Rocked to and fro through a tiny angle by a piezo drive, this threaded post makes a nut climb and so lengthens a positioner's strut. Its seat is a Ø3.5 H5 hole, 2.4 mm deep and flared to Ø3.7 over its top 0.3 mm, in a titanium hub of Ø5; from the hub's top face, the nut's M5 × 0.5 thread works between 0.25 and 8.0 mm, and a cap on the nut leaves Ø5.3 of room up to 8.8 mm. The post bears 24.7 N of thrust and 15 N mm of torque without any slip or play in its seat, from room temperature to 4 K in dry vacuum, with a measuring beam 0.4 mm across passing up its axis; 120 a year.

No slip and no play rule out a screwed joint, so the post is pressed in and stands on a shoulder against the hub's face. The shank is ground to Ø3.512 +0.005/0, which makes it 0.007 to 0.017 mm oversize in an H5 seat. Stainless steel shrinks about 0.12% more than grade 5 titanium down to 4 K, or 0.004 mm here, so even the loosest pair keeps 0.003 mm. At 2.35 mm long the shank stays off the bottom of its seat, and the shoulder sets the post square.

Above the shoulder the M5 × 0.5 thread is 8.4 mm long with a 0.3 mm lead-in. It is full to 8.1 mm, past the nut's highest point, and ends 0.4 mm under the cap. A Ø1.6 bore gives the beam ample room. It is turned from stainless 316 with thread, shank and bore in one chucking, and nickel-plated on the thread to run dry.

The part in FreeCAD (millimetres):

```python
"""Spindle. Hollow for the beam; it is pressed into its hub at any angle, and stands square on its shoulder.

The tightest press puts 400 MPa of hoop stress into the hub; the loosest still holds 100 N mm at 4 K, against the 34 that the drive gives when blocked."""

import FreeCAD as App
import Part
from FreeCAD import Vector

LEAD_IN = 0.3
SLIM = (0.1, LEAD_IN)  # depth and length of the lead-in at a press fit, or beside a narrow seating face
SPINDLE_THREAD = (5, 0.5)
SPINDLE_L, SPINDLE_BORE, SPINDLE_SHANK, SPINDLE_SEAT, SPINDLE_PRESS = 8.4, 1.6, 2.35, (3.5, 2.4), 0.012


def outer_step(radius, z_from, z_to, first=0.0, last=0.0):
    """A diameter from one height to another, with a chamfer, or a lead-in (depth, length), at its first and last edge."""
    (first, rise), (last, fall) = (edge if isinstance(edge, tuple) else (edge, edge) for edge in (first, last))
    start = [(radius - first, z_from), (radius, z_from + rise)] if first else [(radius, z_from)]
    end = [(radius, z_to - fall), (radius - last, z_to)] if last else [(radius, z_to)]
    return start + end


SPINDLE_OUTSIDE = [
    *outer_step((SPINDLE_SEAT[0] + SPINDLE_PRESS) / 2, -SPINDLE_SHANK, 0, SLIM),
    *outer_step(SPINDLE_THREAD[0] / 2, 0, SPINDLE_L, last=LEAD_IN),
]


def half_section(outside):
    """The section of a turned piece, solid to its axis."""
    points = [(0, outside[0][1]), *outside, (0, outside[-1][1])]
    points.append(points[0])
    return Part.Face(Part.makePolygon([Vector(r, 0, z) for r, z in points]))


spindle = half_section(SPINDLE_OUTSIDE).revolve(Vector(0, 0, 0), Vector(0, 0, 1), 360)
bore = Part.makeCylinder(SPINDLE_BORE / 2, SPINDLE_SHANK + SPINDLE_L + 2, Vector(0, 0, -SPINDLE_SHANK - 1))

result = spindle.cut(bore)
Part.show(result)
```
